- The rigid inner-toothed gear of a strain wave reducer, which turns the customer's link. Depths count back from its front face, where the link sits.
- Flexible gear: 160 teeth, module 0.22, tips 35.5 mm across when round, from depth 0.2 to 4.7. Two opposite places are pushed out 0.2 mm. It stands still; this gear must turn once in 81 input turns.
- Torque: 38 N m at most, 2,150 N round the teeth.
- Link: 49 mm H7 socket; eight M3 screws pass through on a 43 mm circle, at 22.5° and every 45°.
- Bearing ring behind: face at depth 4.5, with a 38.5 mm seat 5.6 mm deep. It has the M3 threads, and four M2.5 threads at 0° and every 90° on the same circle.
- A seal lip runs on 49 mm at depth 3.5. Grease must not pass the joint with the ring.
- It goes on last, over the sprung teeth.
- Yearly need: 5,000.

A ratio of 81 over 160 standing teeth needs 162. The gear is turned from tempered 42CrMo4 tube and broached, with no heat treatment afterwards to move the teeth.

Tips are at 35.3 mm and roots at 36.2 mm, so the sprung teeth reach 0.3 mm in. The bore behind is 36.3 mm, just over the roots, and the broach runs out freely.

A spigot 5.4 mm long, ground with 0.005 mm of play, centres the gear. It is 1.1 mm into its seat before the teeth reach each other, and a 0.5 mm chamfer leads them in. Spigot and 49 mm pilot are ground true to the teeth. A groove 0.45 mm deep takes an O-ring of 0.6 mm cord.

Four M2.5 screws sit 0.2 mm below the face in 5 mm counterbores, which leave only 0.5 mm of wall outside. Their 2.7 mm holes let the gear turn 0.1 mm either way; the 3.3 mm link holes allow 0.15 mm, so M3 screws still enter.

CAD program (CadQuery, mm):

```python
"""Circular spline. The rigid gear, with a spigot behind that carries its O-ring.

z counts forward: the front face, at depth 0, lies at z = 17.5.
"""

import math
import cadquery as cq

UNIT_H = 17.5
EDGE = 0.3  # chamfer on outer edges and lead-ins
BREAK = 0.15  # chamfer on hole mouths and thin edges
PILOT_PLAY = 0.005  # comes off the spigot's diameter, which is ground like its seat
CAM_TURN = -68  # the oval's long axis
OUTPUT_TURN = 5.5
OUTPUT_D = 49  # h6 pilot of the link
OUTPUT_PCD = 43
OUTPUT_HOLE_D = 3.3
OUTPUT_SPREAD = 22.5  # a free hole to each side of every spline screw
MODULE = 0.22
FLEX_TEETH = 160
RING_TEETH = FLEX_TEETH + 2
RATIO = RING_TEETH / (RING_TEETH - FLEX_TEETH)
FACE_WIDTH = 4.5
RING_TIP_D = 35.3
RING_ROOT_D = 36.2
RING_ARCS = (0.25, 0.12)
FLANK_ANGLE = 12  # of the tangent
CREST, OVERRUN = 0.06, 0.01  # the tip arcs end this far apart, this far past the turned tips
RING_PHASE = CAM_TURN / RATIO - OUTPUT_TURN  # a gap meets a tooth at each end of the long axis
INNER_TOP = UNIT_H - FACE_WIDTH
SPLINE_SCREWS = 4
COUNTERBORE_D, COUNTERBORE_L = 5, 2.7
SPLINE_SCREW_HOLE_D = 2.7  # ISO 273 fine: these screws clock the spline, so that its free holes stand over their threads
SPIGOT_D = 38.5
SPIGOT_L = 5.4
SPIGOT_BORE, RING_LEAD = 36.3, 0.5  # the teeth's rear ends are chamfered from this bore
GLAND_L, GLAND_W = 0.45, 0.8  # the O-ring is squeezed by a quarter
GLAND_Z = INNER_TOP - 1.1  # on the spigot, in front of its long land
SPLINE_SCREW_ANGLES = [k * 360 / SPLINE_SCREWS for k in range(SPLINE_SCREWS)]
OUTPUT_ANGLES = [a + side * OUTPUT_SPREAD for a in SPLINE_SCREW_ANGLES for side in (-1, 1)]


def on_circle(d, angles):
    return [(d / 2 * math.cos(math.radians(a)), d / 2 * math.sin(math.radians(a))) for a in angles]


def ring_section(*corners):
    """Half of a ring's cross-section, from corners given as (diameter, height)."""
    return cq.Workplane("XZ").polyline([(d / 2, z) for d, z in corners]).close()


def rims(part, *places):
    """The circular edges at each (diameter, height)."""
    return part.edges("%CIRCLE").filter(
        lambda e: any(abs(2 * e.radius() - d) < 1e-3 and abs(e.arcCenter().z - z) < 1e-3 for d, z in places)
    )


def turned(x, y, angle):
    c, s = math.cos(math.radians(angle)), math.sin(math.radians(angle))
    return cq.Vector(x * c - y * s, x * s + y * c, 0)


def tooth_gap(count, tip_d, root_d, arcs):
    """One gap of an outer or an inner gear, centred on x."""
    tip_r, root_r = arcs
    way, half_pitch = (1 if tip_d > root_d else -1), 180 / count
    normal = turned(0, -1, half_pitch + way * FLANK_ANGLE)  # from the flank into the gap
    rising = turned(normal.x, normal.y, way * 90)  # along the flank toward the tip
    crest = turned(tip_d / 2 + way * OVERRUN, -CREST / 2, half_pitch)
    foot = cq.Vector(root_d / 2 + way * root_r, 0, 0) - normal * root_r
    drop = (foot - crest).dot(normal)
    shoulder = crest + normal * drop - rising * math.sqrt(drop * (2 * tip_r - drop))
    center = shoulder - normal * tip_r
    middle = center + (shoulder + crest - center * 2).normalized() * tip_r  # of the tip arc
    return (
        cq.Workplane("XY")
        .moveTo(foot.x, foot.y)
        .lineTo(shoulder.x, shoulder.y)
        .threePointArc((middle.x, middle.y), (crest.x, crest.y))
        .lineTo(crest.x + way * MODULE, 0)
        .lineTo(crest.x, -crest.y)
        .threePointArc((middle.x, -middle.y), (shoulder.x, -shoulder.y))
        .lineTo(foot.x, -foot.y)
        .threePointArc((root_d / 2, 0), (foot.x, foot.y))
        .close()
    )


def ring_gaps():
    gap = tooth_gap(RING_TEETH, RING_TIP_D, RING_ROOT_D, RING_ARCS).extrude(UNIT_H).val()
    return cq.Workplane("XY").polarArray(0, RING_PHASE, 360, RING_TEETH).eachpoint(lambda loc: gap.moved(loc))


spigot_d, end = SPIGOT_D - PILOT_PLAY, INNER_TOP - SPIGOT_L
gland_d, low, high = SPIGOT_D - 2 * GLAND_L, GLAND_Z - GLAND_W / 2, GLAND_Z + GLAND_W / 2

spline = ring_section(
    (SPIGOT_BORE, end), (spigot_d, end), (spigot_d, INNER_TOP), (OUTPUT_D, INNER_TOP), (OUTPUT_D, UNIT_H),
    (RING_TIP_D, UNIT_H), (RING_TIP_D, INNER_TOP + RING_LEAD), (SPIGOT_BORE, INNER_TOP),
).revolve(360, (0, 0, 0), (0, 1, 0))
spline = rims(spline, (spigot_d, end), (OUTPUT_D, INNER_TOP)).chamfer(EDGE)
spline = rims(spline, (OUTPUT_D, UNIT_H), (SPIGOT_BORE, end)).chamfer(BREAK)

gland = ring_section((gland_d, low), (SPIGOT_D, low), (SPIGOT_D, high), (gland_d, high))
spline = spline.cut(gland.revolve(360, (0, 0, 0), (0, 1, 0)))

spline = (
    spline.faces(">Z")
    .workplane(origin=(0, 0, UNIT_H))
    .pushPoints(on_circle(OUTPUT_PCD, OUTPUT_ANGLES))
    .hole(OUTPUT_HOLE_D)
    .faces(">Z")
    .workplane(origin=(0, 0, UNIT_H))
    .pushPoints(on_circle(OUTPUT_PCD, SPLINE_SCREW_ANGLES))
    .cboreHole(SPLINE_SCREW_HOLE_D, COUNTERBORE_D, COUNTERBORE_L)
)
spline = rims(spline, (SPLINE_SCREW_HOLE_D, UNIT_H - COUNTERBORE_L)).chamfer(BREAK)  # clears the fillet under each head

result = spline.cut(ring_gaps())
```
